Each guide roller of a machine table hangs on a stud, and an M12 socket screw above the stud pulls the stack together. This part passes the screw's force into the stack.

- Below it, at three places: a flat flange 76 mm across with a 20 mm bore. The stud's end lies 4.5 mm down in that bore.
- Below it, at the fourth place: the end of an upright tube, 20 mm outside and 13.5 mm inside.
- Screw: M12, head 18 mm across and 12 mm high. The head must not stand out on top.
- At the three flanges the screw is 30 mm long and needs at least 18 mm of thread in the stud.
- Clamp force: 20 kN.
- 48 a year, all alike.

An 18 mm screw head would drop into the 20 mm bore, so the cap has to bridge it. Its floor is 6.5 mm thick. Sheared around the head's edge it carries about 20,000/(π × 18 × 6.5) = 54 MPa, and the head presses on it with 20,000/111 = 180 MPa; 6061-T6 takes both. With 4.5 mm down to the stud, the floor leaves 30 - 11 = 19 mm of thread.

The counterbore is 21 mm across and 12.5 mm deep, which hides the 12 mm head by 0.5 mm. That makes the cap 19 mm high. It is 57 mm across, well inside the flange.

On the tube the same floor is simply squeezed between head and tube end, so one cap suits all four places. It is turned, drilled and counterbored from bar, and its underside is faced in soft jaws.

CAD program (build123d, mm):

```python
"""Roller cap."""

import math
from build123d import *

PLATE = 19
LEAD = 0.5  # lead-in of seats and shaft ends
POINT = 140  # angle of a drill's point
METRIC = {4: (0.7, 4.5, 8, 7, 3), 5: (0.8, 5.5, 9.5, 8.5, 4), 6: (1, 6.6, 11, 10, 5), 8: (1.25, 9, 14.5, 13, 6),
          10: (1.5, 11, 17.5, 16, 8), 12: (1.75, 13.5, 20, 18, 10)}
CAP_D = 57
CAP_SINK = 21
CAP_GRIP = 6.5


def outline(corners, plane=Plane.XY):
    """A closed sketch through (u, v) corners; a third number rounds that corner."""
    with BuildSketch(plane) as sketch:
        Polygon(*[corner[:2] for corner in corners], align=None)
        for u, v, radius in (corner for corner in corners if len(corner) == 3):
            fillet(sketch.vertices().sort_by_distance((u, v, 0))[0], radius)
    return sketch.sketch


def drill(d, depth, *places, lead=0, point=False):
    """Holes that go in against each place's z, with a lead-in, and flat or pointed at the bottom."""
    r = d / 2
    mouth = [(r + lead, 0), (r, -lead)] if lead else [(r, 0)]
    tip = r / math.tan(math.radians(POINT / 2)) if point else 0
    with BuildPart() as hole:
        revolve(outline([(0, 0), *mouth, (r, -depth), (0, -depth - tip)], Plane.XZ), Axis.Z)
    with Locations(*places):
        add(hole.part, mode=Mode.SUBTRACT)


def rod_section(d, length):
    return [(0, 0), (d / 2 - LEAD, 0), (d / 2, LEAD), (d / 2, length - LEAD), (d / 2 - LEAD, length), (0, length)]


def tube_section(bore, d, length):
    return [(bore / 2, 0), *rod_section(d, length)[1:-1], (bore / 2, length)]


with BuildPart() as cap:
    revolve(outline(tube_section(METRIC[12][1], CAP_D, PLATE), Plane.XZ), Axis.Z)
    drill(CAP_SINK, PLATE - CAP_GRIP, Pos(Z=PLATE))

result = cap.part
```
